This shaft joins a welding arm's roll gear to its forearm, turning ±190°. The torch cable passes through it, and the cable's fixed guide ends inside. Stations in mm, forward from the gear's output face:

- Gear: 64 mm recess, 2 deep; eight M5 threads on an 82 circle. A fixed drum, 96 bore, surrounds the joint.
- Guide tube: 53.7 outside, ends at 15; an O-ring, 56.4 mean diameter, 3 cord, seals it at 0.
- Ball bearing: 100 bore, 83 to 96, tight on the shaft. Lip seal on 110, 99 to 107, where the housing ends.
- Forearm: face at 128, 112 pilot bore, eight M6 on a 136 circle, 28° and 48° either side of vertical; 6 mm dowel at the bottom, radius 68.
- Zero gauge: 6 mm wide, at the top of the 152 rim.
- Four leads with 12 mm plugs pass lengthwise.
- Bending up to 1,000 N m, torque 216 N m.
- 600 a year.

All the diameters share one axis, so the shaft is turned from thick 6061-T6 tube. The rim that shows is painted. The lip seal's track stays bare, and its wear is to be tested.

At the gear, a 94 mm flange, 8 thick, turns inside the drum with 1 mm to spare. In front of it the tube is 64 mm outside, clear of the M5 heads, and 54 inside, clear of the guide. The full 1,000 N m would put 79 MPa on this section. A recess in the bore's end holds the O-ring.

Those M5 screws lie deep behind the front flange. Eight 13 mm ways on the same 82 circle let screws and driver through, and four of them then carry the leads. They leave 2.5 mm of wall under the bearing's seat, which is turned to 100.02 for a tight ring.

The front flange is 152 mm across and 18 thick, tapped through for the M6 screws, with a 3 mm pilot, the dowel's hole and a notch for the gauge.

The part in CadQuery (millimetres):

```python
"""Forearm shaft. z runs forward, with the gear's output face at 185; y points up."""

import math
import cadquery as cq

CLEARANCE = {3: 3.4, 4: 4.5, 5: 5.5, 6: 6.6, 8: 9, 10: 11, 12: 13.5, 14: 15.5}

FIT = 0.04
WIDE_FIT = 0.12
K5 = 0.02
J4_OUTPUT = 185
J4_BEARING_X = 268
J4_BOLTED = 94
J4_BEARING = (100, 125, 13)
J4_SEAL = (110, 130, 8)
J4_OUTPUT_SCREW, J4_OUTPUT_PCD, J4_OUTPUT_GRIP = 5, 82, 8
BARREL_D, SHAFT_FLANGE, SHAFT_END, SHAFT_PILOT, SHAFT_TUBE, SHAFT_BORE = 152, 295, 313, 112, 64, 54
SHAFT_WAY = 13  # for the leads, and the driver
DOWEL = (6, 16)
J4_NOTCH = (6, 4)
SLEEVE_RING_SEAT = 59
EXTENSION_SCREW, EXTENSION_PCD = 6, 136
EXTENSION_ANGLES = [a + half for a in (-62, -42, 42, 62) for half in (0, 180)]


def broken(profile):
    """A profile of (radius, z) or (radius, z, chamfer), with its chamfers drawn."""
    points = []
    for before, (r, z, *lead), after in zip(profile[-1:] + profile, profile, profile[1:] + profile[:1]):
        corner = cq.Vector(r, z)
        if lead:
            for end in (before, after):
                p = corner + (cq.Vector(*end[:2]) - corner).normalized() * lead[0]
                points.append((p.x, p.y))
        else:
            points.append((r, z))
    return points


SHAFT_PROFILE = broken([
    (SHAFT_BORE / 2, J4_OUTPUT + 2, 0.5),
    (SLEEVE_RING_SEAT / 2, J4_OUTPUT + 2),
    (SLEEVE_RING_SEAT / 2, J4_OUTPUT - 1.5),
    ((SHAFT_TUBE - FIT) / 2, J4_OUTPUT - 1.5, 0.5),
    ((SHAFT_TUBE - FIT) / 2, J4_OUTPUT),
    (J4_BOLTED / 2, J4_OUTPUT, 1),
    (J4_BOLTED / 2, J4_OUTPUT + J4_OUTPUT_GRIP),
    (SHAFT_TUBE / 2, J4_OUTPUT + J4_OUTPUT_GRIP),
    (SHAFT_TUBE / 2, J4_BEARING_X),
    ((J4_BEARING[0] + K5) / 2, J4_BEARING_X, 0.5),
    ((J4_BEARING[0] + K5) / 2, J4_BEARING_X + J4_BEARING[2]),
    (J4_SEAL[0] / 2, J4_BEARING_X + J4_BEARING[2], 2),
    (J4_SEAL[0] / 2, SHAFT_FLANGE),
    (BARREL_D / 2, SHAFT_FLANGE, 0.5),
    (BARREL_D / 2, SHAFT_END, 0.5),
    ((SHAFT_PILOT - WIDE_FIT) / 2, SHAFT_END),
    ((SHAFT_PILOT - WIDE_FIT) / 2, SHAFT_END + 3, 0.5),
    (SHAFT_BORE / 2, SHAFT_END + 3, 1),
])

shaft = cq.Workplane("XZ").polyline(SHAFT_PROFILE).close().revolve(360, (0, 0, 0), (0, 1, 0))

ways = (
    cq.Workplane("XY", origin=(0, 0, J4_BEARING_X - 0.5))
    .polarArray(J4_OUTPUT_PCD / 2, 0, 360, 8)
    .circle(SHAFT_WAY / 2)
    .extrude(SHAFT_END + 3 - J4_BEARING_X + 1.5)
)
output_holes = (
    cq.Workplane("XY", origin=(0, 0, J4_OUTPUT - 0.5))
    .polarArray(J4_OUTPUT_PCD / 2, 0, 360, 8)
    .circle(CLEARANCE[J4_OUTPUT_SCREW] / 2)
    .extrude(J4_OUTPUT_GRIP + 1.5)
)
extension_holes = (
    cq.Workplane("XY", origin=(0, 0, SHAFT_FLANGE - 0.5))
    .pushPoints([
        (EXTENSION_PCD / 2 * math.cos(math.radians(a)), EXTENSION_PCD / 2 * math.sin(math.radians(a)))
        for a in EXTENSION_ANGLES
    ])
    .circle(EXTENSION_SCREW / 2)
    .extrude(SHAFT_END - SHAFT_FLANGE + 1.5)
)

# clocks the forearm
dowel_r, dowel_depth = (DOWEL[0] - 0.02) / 2, DOWEL[1] / 2 + 1
dowel_hole = (
    cq.Workplane("XZ")
    .polyline([(0, 1), (dowel_r, 1), (dowel_r, -dowel_depth), (0, -dowel_depth - 0.6 * dowel_r)])
    .close()
    .revolve(360, (0, 0, 0), (0, 1, 0))
    .translate((0, -68, SHAFT_END))
)

width, depth = J4_NOTCH
notch_bottom, notch_top = BARREL_D / 2 - depth, BARREL_D / 2 + 1.5 * width
zero_notch = (
    cq.Workplane("XY", origin=(0, 0, SHAFT_FLANGE))
    .center(0, (notch_bottom + notch_top) / 2)
    .slot2D(notch_top - notch_bottom, width, 90)
    .extrude(SHAFT_END - SHAFT_FLANGE)
)

result = shaft.cut(ways).cut(output_holes).cut(extension_holes).cut(dowel_hole).cut(zero_notch)
```
